- Closes the battery bay in the back of a toy's remote. By IEC 62115 it opens only with a tool, and its screw stays with it.
- Datum: the seat round the bay, at the remote's lower end; x across, y up, z outward.
- Recess: x ±12.4, from the open lower end to y = 57.5. The case's skin round it is at z = 1.5, and its edge at the lower end is rounded to 1.8 mm.
- Two AAA cells lie side by side along y, their axes at x = ±5.4, and reach z = −0.35.
- Upper edge: a window 4.1 mm wide runs on under the case's skin to y = 62. The skin's underside is at z = −0.3.
- Lower end: a sunken pocket, x ±3.7 and up to y = 7.3, floor at z = −1.9, with a screw post at (0, 3.8).
- Screw: 2.2 × 8, head 4.2 mm wide and 1.83 high. A washer of 4.6 × 0.4 on its thread has its own recess in the post.
- Handled daily, dropped now and then.
- 100,000 a year.

One screw is enough if the other end hooks in. The door is a flat ABS plate, 24.6 × 56.9 × 1.5 mm, which fills the recess with 0.1 mm of clearance at the sides. It lies flush. At the lower end the case's edge is rounded, and a square door would stand 0.6 mm proud of it, a hard edge in a child's palm. The door's lower outer edge is therefore rounded to 1.4 mm, which leaves it less than 0.1 mm proud. The round runs into the screw's well and lowers its rim there by 0.1 mm.

At the top a hook, 3.8 mm wide, reaches 1.8 mm beyond the plate and under the case's skin. Its upper face lies at z = −0.4, so it slips in with 0.1 mm to spare. At first assembly the door is laid in 1.8 mm low and slid home before its screw is driven; later, with the screw in it, it is tilted in, hook first.

The screw's head is taller than the plate is thick. The lower end therefore has a solid block, 7.2 mm wide and 1.9 deep, that drops into the pocket. The head sits in a 4.8 mm well at z = −0.4 and ends just below the surface, with 1.5 mm of plastic under it. The 2.4 mm hole lets the screw turn freely but not the washer pass, so the screw stays with the door.

Three grooves, 12 mm long and 0.4 deep, give the thumb a grip.

The model, in build123d:

```python
"""Remote door."""

import math
from build123d import *

RIB_DRAFT = 0.7
TALL = 60  # carries cuts out past the door's outer face
CLEAR_D = 2.4
WELL_D = 4.8


def tan(degrees):
    return math.tan(math.radians(degrees))


def oblong(x0, x1, y0, y1):
    return [(x0, y0), (x1, y0), (x1, y1), (x0, y1)]


def beside(path, by, closed):
    """The line that runs by to the right of path, with mitred corners."""
    count, line = len(path), []
    for k, p in enumerate(path):
        legs = [(path[j % count], path[(j + 1) % count]) for j in (k - 1, k) if closed or 0 <= j < count - 1]
        normals = [((b[1] - a[1]) / math.dist(a, b), (a[0] - b[0]) / math.dist(a, b)) for a, b in legs]
        (ux, uy), (vx, vy) = normals[0], normals[-1]
        reach = by / (1 + ux * vx + uy * vy)
        line.append((p[0] + (ux + vx) * reach, p[1] + (uy + vy) * reach))
    return line


def grown(outline, by):
    area = sum(a[0] * b[1] - a[1] * b[0] for a, b in zip(outline, outline[1:] + outline[:1]))
    return beside(outline if area > 0 else outline[::-1], by, True)


def solid_of(polygons):
    solid = Solid(Shell([Face(Wire.make_polygon(p)) for p in polygons]))
    return solid.fix()


def pad(outline, start, end, draft=0.0):
    """The outline extruded from Z = start to Z = end; draft narrows it on the way, and a negative one widens it."""
    near = [(*p, start) for p in grown(outline, 0)]
    far = [(*p, end) for p in grown(outline, -abs(end - start) * tan(draft))]
    return solid_of([near, far, *([near[k - 1], near[k], far[k], far[k - 1]] for k in range(len(near)))])


def turned(profile, at=(0, 0)):
    """The profile (radius, Z) revolved about the upright through at."""
    return Pos(*at) * Solid.revolve(Face(Wire.make_polygon([(r, 0, z) for r, z in profile])), 360, Axis.Z)


def peg(at, d, start, end, draft=0.0):
    """A round pin of diameter d at Z = start, drafted like a pad."""
    return turned([(0, start), (d / 2, start), (d / 2 - abs(end - start) * tan(draft), end), (0, end)], at)


def cut(*tools):
    add(list(tools), mode=Mode.SUBTRACT)


def column(shape, start=-5):
    """An outline, or a circle (X, Y, diameter), extruded from Z = start out past the door."""
    return pad(shape, start, TALL) if isinstance(shape, list) else peg(shape[:2], shape[2], start, TALL)


DOOR = oblong(-12.3, 12.3, 0.5, 57.4)
DOOR_THICK = 1.5
DOOR_ROUND = 1.4  # follows the case's rounded edge at the lower end
DOOR_SCREW = (0, 3.8)
DOOR_CUP, DOOR_CUP_DEPTH, DOOR_SEAT = oblong(-3.6, 3.6, 0.5, 7.2), 1.9, -0.4  # sinks the screw's head flush

with BuildPart() as door:
    add(
        [
            pad(DOOR, 0, DOOR_THICK), pad(oblong(-1.9, 1.9, 55, DOOR[2][1]), -1.7, 0),
            pad(oblong(-1.9, 1.9, DOOR[2][1], 59.2), -1.7, -0.4), pad(DOOR_CUP, 0, -DOOR_CUP_DEPTH, RIB_DRAFT),
        ]
    )
    fillet(door.edges().group_by(Axis.Z)[-1].sort_by(Axis.Y)[0], DOOR_ROUND)  # before the well, which cuts into the round
    cut(peg(DOOR_SCREW, WELL_D, DOOR_SEAT, TALL, -RIB_DRAFT))
    cut(column((*DOOR_SCREW, CLEAR_D)), *(pad(oblong(-6, 6, y, y + 1), 1.1, 2) for y in (44, 47, 50)))

result = door.part
```
